Design the lever that opens the fireplace door's latch. It sits on the lower end of an upright rod at the door's right edge and points left when shut. To open, it swings 70 degrees towards the user.

Datum: the rod's axis, and the lower end of a sleeve that the lever is clamped against. The rod has a 12 mm diameter with flats 9 mm apart. It ends 7 mm below the sleeve, with an M5 bolt and washer. An ash shelf is 5 mm above the datum. Its front edge is 39 mm in front of the axis where the hand pulls, 122 mm to the left. The frame's lower edge is 28 mm below the datum. An air knob comes as close as 168 mm to the left.

The hand pulls or pushes with 60 N on an insulating grip, 30 x 17 mm, held underneath by two M4 screws 13 mm apart. Fingers behind the grip should not touch hot metal. 1,000 a year.

The lever must reach from under the shelf to its front edge and stay flat enough to swing below it. I cut it from 8 mm S235 plate, tap it, deburr it and paint it. The rod ends 7 mm below the sleeve, so 8 mm stands 1 mm proud and the washer clamps it.

The arm is 24 mm wide. It leaves the rod straight, then cranks 29 mm forward, which brings the grip to the shelf's edge. It ends 147 mm out, about 20 mm short of the air knob.

The hole has two flats with 0.2 mm of play. A pull of 60 N at 126 mm is 7.6 Nm, about 10 MPa in the arm beside the hole.

Behind the grip the steel is cut back 9 mm, so the grip stands 3 mm proud where the fingers pull. Two M4 threads hold it. The front edge is still uncovered steel, so closing a hot door needs a glove. At the arm's full width it would stand 1 mm in front of the grip, and the hand would push on hot steel and not on the grip as it should. So I cut this edge back 4 mm, from the crank to the tip: the grip stands 3 mm proud here too, and the steel left is 11 mm wide, with 3.5 mm on each side of the M4 threads.

The part in CadQuery (millimetres):

```python
"""Handle. It lies under the ash lip in the incoming air, and is pulled by its bakelite grip.

The origin is on the rod's axis at the handle's underside, 8 mm below the sleeve's end; -X points left, -Y to the user.
"""

import math

import cadquery as cq

ROD_D = 12
ROD_FLATS = 9
HANDLE_T, HANDLE_W, HANDLE_LINE = 8, 24, [(0, 0), (-35, 0), (-95, -29), (-136, -29)]
BEND_R = 30  # on the centre line
GRIP_X = -122
GRIP_W = 30
GRIP_D = 17
GRIP_R = 3
GRIP_PROUD = 3
GRIP_Y = HANDLE_LINE[-1][1] - (HANDLE_W - GRIP_D) / 2 + 1
HANDS = (1, -1)
GRIP_HOLES = [(GRIP_X + h * (GRIP_W - GRIP_D) / 2, GRIP_Y) for h in HANDS]


def flats(play=0.2):
    """The hole by which the handle turns the rod."""
    rod = cq.Workplane("XY").circle((ROD_D + play) / 2).extrude(HANDLE_T)
    return rod.intersect(cq.Workplane("XY").rect(2 * ROD_D, ROD_FLATS + play).extrude(HANDLE_T))


# the bar's two sides, mitred at the bends
(x0, y0), (x1, y1), (x2, y2), (x3, y3) = HANDLE_LINE
half = HANDLE_W / 2
miter = half * math.tan(math.atan2(y1 - y2, x1 - x2) / 2)
upper = [(x0, y0 + half), (x1 - miter, y1 + half), (x2 - miter, y2 + half), (x3, y3 + half)]
lower = [(x0, y0 - half), (x1 + miter, y1 - half), (x2 + miter, y2 - half), (x3, y3 - half)]

handle = cq.Workplane("XY").polyline(upper + lower[::-1]).close().extrude(HANDLE_T)
for (x, y), r in [
    (upper[1], BEND_R + half),
    (lower[1], BEND_R - half),
    (upper[2], BEND_R - half),
    (lower[2], BEND_R + half),
]:
    handle = handle.edges(cq.selectors.NearestToPointSelector((x, y, HANDLE_T / 2))).fillet(r)

handle = handle.union(
    cq.Workplane("XY").pushPoints([HANDLE_LINE[0], HANDLE_LINE[-1]]).circle(HANDLE_W / 2).extrude(HANDLE_T)
)

# cut back, so that a finger behind the grip meets no steel
handle = handle.cut(
    cq.Workplane("XY")
    .center(GRIP_X - HANDLE_W / 4, GRIP_Y + (GRIP_D + HANDLE_W) / 2 - GRIP_PROUD)
    .slot2D(GRIP_W + HANDLE_W / 2 + HANDLE_W, HANDLE_W)
    .extrude(HANDLE_T)
)
handle = handle.edges("|Z").edges("<X").fillet(2 * GRIP_R)

# the front edge is cut back from the crank to the tip, so that a hand pushes on the grip and not on steel
handle = handle.cut(
    cq.Workplane("XY")
    .center(GRIP_X, GRIP_Y - (GRIP_D + HANDLE_W) / 2 + GRIP_PROUD)
    .rect(4 * GRIP_W, HANDLE_W)
    .extrude(HANDLE_T)
)

handle = handle.cut(flats())
handle = handle.faces(">Z").workplane(origin=(0, 0, 0)).pushPoints(GRIP_HOLES).hole(4)  # tapped

result = handle
```
